The waste-water tank of a floor scrubber must take at least 20 l to the brim, and withstand the 18 kPa that a vacuum motor can draw in it. Datum: top of the steel shelf it stands on, on the middle line, above the wheel axle; x across, y rearward, z up.

Room runs from y = -34 to 133, with a half width of 222 mm in front and 155 at the rear. The ceiling slopes up to the rear at 17.8 degrees. A lid closes a mouth of 230 × 90 mm with round ends, centred at y = 44, z = 508; 8 mm above it is a tray, whose steel seat hangs 5 mm lower behind y = 102.

Through the shelf come M8 screws at (±112, 14) and (±118, 92), 40 mm pipes with seals for 48 mm holes at (±70, 74), a filter port at (0, 40) and a level sensor at (0, 92), both for 24 mm holes, and a drain for a 32 mm hole at (146, 33). Dirty detergent water, rinsed daily. 2,000 a year.

Suction decides the shape. On a front wall 430 mm wide and about 485 mm high, 18 kPa comes to some 3.8 kN inward. A flat plastic wall would cave in, so three grooves, 18 mm deep, run across front and back and act as ribs. Their stiffness still needs a vacuum test.

The plan is a trapezium, 430 mm wide in front, 300 at the back and 159 deep, with a top parallel to the sloping ceiling. It holds about 23 l to the brim, which is the mouth's low front edge.

A closed body with a small mouth cannot release a core. Rotational moulding needs none, and its mould is cheap for 2,000 a year. HDPE stands detergent and welds to fittings. The wall is 6 mm, and 25 mm edge radii let the powder coat the corners and make rinsing easy.

Mouth and holes are cut afterwards. The four foot holes are countersunk from 24 to 32 mm for welded M8 inserts.

The part in CadQuery (millimetres):

```python
"""Dirty tank. z = 0 is the floor under the wheels, 401 below the datum."""

import math
import cadquery as cq

RIM_TILT = 17.8
RIM = cq.Plane.XY(origin=(0, -87, 936)).rotated((RIM_TILT, 0, 0))
TOWER_T = 5
SHELF_Z = 396
SHELF_TOP = SHELF_Z + TOWER_T
TANK_WALL, TANK_R, TANK_DROP = 6, 25, 66  # wall, edge radius, and how far the top lies under the plane RIM
DIRTY_PLAN = ((215, -28), (150, 131))  # 23 l to the brim; a float valve in the dirty tank shuts off the suction at 19 l
RIB_Z, RIB_DEPTH, RIB_FLOOR = (505, 610, 715), 18, 24  # the ribs bear the suction of 18 kPa
MOUTH = (230, 90)
MOUTH_AT = 116
DIRTY_FEET = [(side * x, y) for x, y in ((112, 14), (118, 92)) for side in (1, -1)]
FILTER_PORT, DRAIN_OUTLET = (0, 40), (146, 33)  # recycling; drain
PROBES = [(0, 92)]
PIPE_X = 70
PIPE_Y = 74
PORT_HOLE = 24
DRAIN_HOLE = 32
INSERT_HEAD = 32
PIPE_HOLE = 48


def tank_rib(y, way, z, wall):
    """A groove across the tank's front or back, which stands in as a rib."""
    lean = math.tan(math.radians(30))
    floor = RIB_FLOOR / 2 + wall * lean
    shoulder = RIB_FLOOR / 2 + (RIB_DEPTH + wall) * lean
    half = [(RIB_DEPTH + wall, floor), (wall, shoulder), (wall, 40), (-5, 40)]
    points = [(y + way * depth, z + v) for depth, v in half]
    points += [(y + way * depth, z - v) for depth, v in reversed(half)]
    rib = cq.Workplane("YZ").workplane(offset=-250).polyline(points).close().extrude(500)
    for v, r in ((floor, 6 + wall), (shoulder, 9 - wall)):
        rib = rib.edges("|X").filter(lambda e: abs(abs(e.Center().z - z) - v) < 1e-3).fillet(r)
    return rib


def is_crease(solid, edge):
    middle = edge.positionAt(0.5)
    a, b = [face.normalAt(middle) for face in solid.Faces() if any(edge.isSame(e) for e in face.Edges())]
    return a.getAngle(b) > math.radians(3)


def tank_body(plan, wall=0):
    (x0, y0), (x1, y1) = plan
    slant = wall * math.hypot(x1 - x0, y1 - y0) / (y1 - y0)
    lean = wall * (x1 - x0) / (y1 - y0)
    u0, u1 = x0 - slant + lean, x1 - slant - lean
    above = cq.Workplane(RIM).workplane(offset=-TANK_DROP - wall).rect(1000, 1000).extrude(600)
    body = (
        cq.Workplane("XY", origin=(0, 0, SHELF_TOP + wall))
        .polyline([(u0, y0 + wall), (u1, y1 - wall), (-u1, y1 - wall), (-u0, y0 + wall)])
        .close()
        .extrude(600)
        .cut(above)
        .edges()
        .fillet(TANK_R - wall)
    )
    for y, way in ((y0, 1), (y1, -1)):
        for z in RIB_Z:
            body = body.cut(tank_rib(y, way, z, wall))
    if not wall:
        solid = body.val()
        body = body.edges().filter(lambda e: is_crease(solid, e)).fillet(TANK_WALL)
    return body


def floor_holes(points, d):
    return (
        cq.Workplane("XY", origin=(0, 0, SHELF_TOP - 1))
        .pushPoints(points)
        .circle(d / 2)
        .extrude(TANK_WALL + 2)
    )


mouth = (
    cq.Workplane(RIM)
    .workplane(offset=-TANK_DROP)
    .center(0, MOUTH_AT)
    .slot2D(*MOUTH)
    .extrude(-TANK_WALL - 2)
)
countersinks = (
    cq.Workplane("XY", origin=(0, 0, SHELF_TOP))
    .pushPoints(DIRTY_FEET)
    .circle(INSERT_HEAD / 2)
    .extrude((INSERT_HEAD - PORT_HOLE) / 2, taper=45)
)

result = (
    tank_body(DIRTY_PLAN)
    .cut(tank_body(DIRTY_PLAN, TANK_WALL))
    .cut(mouth)
    .cut(floor_holes(DIRTY_FEET + [FILTER_PORT] + PROBES, PORT_HOLE))
    .cut(floor_holes([DRAIN_OUTLET], DRAIN_HOLE))
    .cut(floor_holes([(PIPE_X, PIPE_Y), (-PIPE_X, PIPE_Y)], PIPE_HOLE))
    .cut(countersinks)
)
```
